A toy car's rear frame swings about a drive shaft, and this bracket carries the frame on that shaft at the far side. Take the shaft's centre in the car's mid-plane as datum, with y up to the deck, z outward, and the frame toward −x.

The shaft turns in a flanged eyelet with a 4 mm barrel 3.5 mm long. Its 5.5 mm flange faces outward on z 23.9. The gear case's eyelet ends at z 16.55, and a yoke leg starts at z 24.3. The frame's underside is at y 15, with a 2.4 mm pilot hole in a 6 mm round post at x −9.2, z 19.3. Its tail wall spans x −4.5 to −2.5, and its side wall starts at z 24.5.

A hand pressing on the car puts about 27 N on the eyelet, mainly along x. The car also gets knocked from the side. Quantity: 100,000 a year.

The shaft lies 15 mm below the frame, so 27 N along x tips the bracket with about 400 N mm. One screw alone would hold that poorly. I give it a foot 2 mm thick that runs from x −15 to −2.5 and bears on both the post and the tail wall. A tongue stands 3 mm up inside the tail wall, 0.5 mm clear of it, so it stops the bracket only after a turn of about 6° about its screw. Short of that, the tightened screw and the shaft in its eyelet hold the bracket straight.

The plate down to the shaft is only 1.5 mm thick, which keeps it inside the yoke leg. A 6.6 mm boss carries the eyelet and reaches in to z 16.8, leaving 0.25 mm to the gear case's eyelet. Against knocks from the side, a 2 mm rib runs from foot to eye behind the plate.

It is injection moulded in ABS. Boss, rib and foot all rise from the same side of the plate, so only the screw hole needs a slide.

The part in build123d (millimetres):

```python
"""Far hinge lug."""

import math
from build123d import *

PIVOT_X, PIVOT_Z = 89.5, -19  # the output shaft, from a frame's axle: along its deck and square to it
DRAFT, SEAT_DRAFT, BLEND = 1, 0.6, 0.5
LEAN, SEAT_LEAN = (math.tan(math.radians(angle)) for angle in (DRAFT, SEAT_DRAFT))
LEAD_IN, LAND = 0.3, 2.9  # a deep bore is drafted, down to a straight land that grips or guides
EYELET_D = 4
EYELET_SEAT = 3.96  # a light push fit: the eyelet is captive between this bracket and the yoke leg
SCREW_CLEAR = 3.2
TAIL_X = 87
SILL_Z = -4
FRAME_WALL = 2
POST_X = 80.3
POST_Y = 19.3
SEAT_Y, EAR_T = SILL_Z - PIVOT_Z, 2
HINGE_IN_Z, HINGE_PLATE_Z, HINGE_OUT_Z, HINGE_EYE_R, HINGE_BOSS_D = 16.8, 22.4, 23.9, 4.5, 6.6
HINGE_FOOT, HINGE_FOOT_Z, HINGE_TONGUE = (-15, TAIL_X - PIVOT_X), 15.5, 3  # the foot bears on post and tail wall, the tongue stands inside that wall
HINGE_RIB_T, HINGE_RIB_Z = 2, 17.2  # a rib from foot to eye, clear of the screwdriver, takes blows from the side


def polar(r, degrees):
    return (r * math.cos(math.radians(degrees)), r * math.sin(math.radians(degrees)))


def outline(points, radius=0):
    """A polygon in plan, with its corners rounded."""
    turn = sum(a[0] * b[1] - b[0] * a[1] for a, b in zip(points, [*points[1:], points[0]]))
    with BuildSketch() as shape:
        Polygon(*(points if turn > 0 else points[::-1]), align=None)
        if radius:
            fillet(shape.vertices(), radius)
    return shape.sketch


def drafted(shape, start, end, angle=DRAFT):
    """A plan outline carried from the height start to the height end, narrowing by the draft."""
    way = math.copysign(1, end - start)
    with BuildPart() as prism:
        with BuildSketch(Plane.XY.offset(start)):
            add(shape)
        extrude(amount=abs(end - start), dir=(0, 0, way))
        draft(prism.faces().filter_by(Plane.XY, reverse=True), Plane((0, 0, start), z_dir=(0, 0, way)), angle)
    return prism.part


def post(d, start, end):
    """A round boss, d across at the height start, drafted toward the height end."""
    radii = (d / 2, d / 2 - abs(end - start) * LEAN)
    with BuildPart() as boss:
        with Locations((0, 0, (start + end) / 2)):
            Cone(*(radii if end > start else radii[::-1]), abs(end - start))
    return boss.part


def section(across, kind):
    """A hole's outline: round, or a hexagon so wide across its flats."""
    with BuildSketch() as shape:
        if kind == "round":
            Circle(across / 2)
        else:
            RegularPolygon(across / 2, 6, major_radius=False)
    return shape.sketch


def bore(d, mouth, end, land=None, kind="round", lead_in=LEAD_IN, angle=SEAT_DRAFT):
    """A hole from the height mouth to the height end, with a lead-in. With a land, only that much at its end is straight."""
    way = math.copysign(1, end - mouth)
    neck = mouth if land is None else end - way * land
    wide = d + 2 * abs(neck - mouth) * math.tan(math.radians(angle))
    radii = (wide / 2 + lead_in * (1 if kind == "round" else 1.4), d / 2 - 0.1)
    with BuildPart() as hole:
        if neck != mouth:
            add(drafted(section(wide, kind), mouth, neck, angle))
        if neck != end:
            extrude(Pos(0, 0, neck) * section(d, kind), amount=abs(end - neck), dir=(0, 0, way))
        depth = radii[0] - radii[1]
        with Locations((0, 0, mouth + way * depth / 2)):
            Cone(*(radii if way > 0 else radii[::-1]), depth)
    return hole.part


def screw_ear(left, right, root, tip):
    """An ear that lies flat against a frame's screw post; its underside is drafted from root to tip."""
    under = SEAT_Y - EAR_T - (abs(POST_Y - root) - 1) * SEAT_LEAN
    with BuildPart() as ear:
        add(drafted(outline([(left, under), (right, under), (right, SEAT_Y + 1), (left, SEAT_Y + 1)]), root, tip, SEAT_DRAFT))
        split(bisect_by=Plane.XZ.offset(-SEAT_Y))
        with Locations(Pos(POST_X - PIVOT_X, 0, POST_Y) * Rot(-90, 0, 0)):
            add(bore(SCREW_CLEAR, SEAT_Y, 0), mode=Mode.SUBTRACT)
    return ear.part


left, right = HINGE_FOOT
wall = right - FRAME_WALL - BLEND
with BuildPart() as lug:
    with BuildSketch(Plane.XY.offset(HINGE_PLATE_Z)):
        Circle(HINGE_EYE_R)
        add(outline([polar(HINGE_EYE_R, 215), polar(HINGE_EYE_R, 25), (right, SEAT_Y - EAR_T), (right, SEAT_Y), (wall, SEAT_Y), (wall, SEAT_Y + HINGE_TONGUE), (left, SEAT_Y + HINGE_TONGUE), (left, SEAT_Y - EAR_T)]))
    extrude(amount=HINGE_OUT_Z - HINGE_PLATE_Z)
    add(screw_ear(left, right, HINGE_PLATE_Z, HINGE_FOOT_Z))
    add(post(HINGE_BOSS_D, HINGE_PLATE_Z, HINGE_IN_Z))
    foot = SEAT_Y - EAR_T / 2
    add(drafted(outline([(-HINGE_RIB_T / 2, 0), (HINGE_RIB_T / 2, 0), (right - 0.4, foot), (right - 0.4 - HINGE_RIB_T, foot)]), HINGE_PLATE_Z, HINGE_RIB_Z))
    add(bore(EYELET_SEAT, HINGE_OUT_Z, HINGE_OUT_Z - LAND), mode=Mode.SUBTRACT)
    add(bore(EYELET_D + 0.1, HINGE_IN_Z, HINGE_OUT_Z - LAND, land=0), mode=Mode.SUBTRACT)

result = lug.part
```
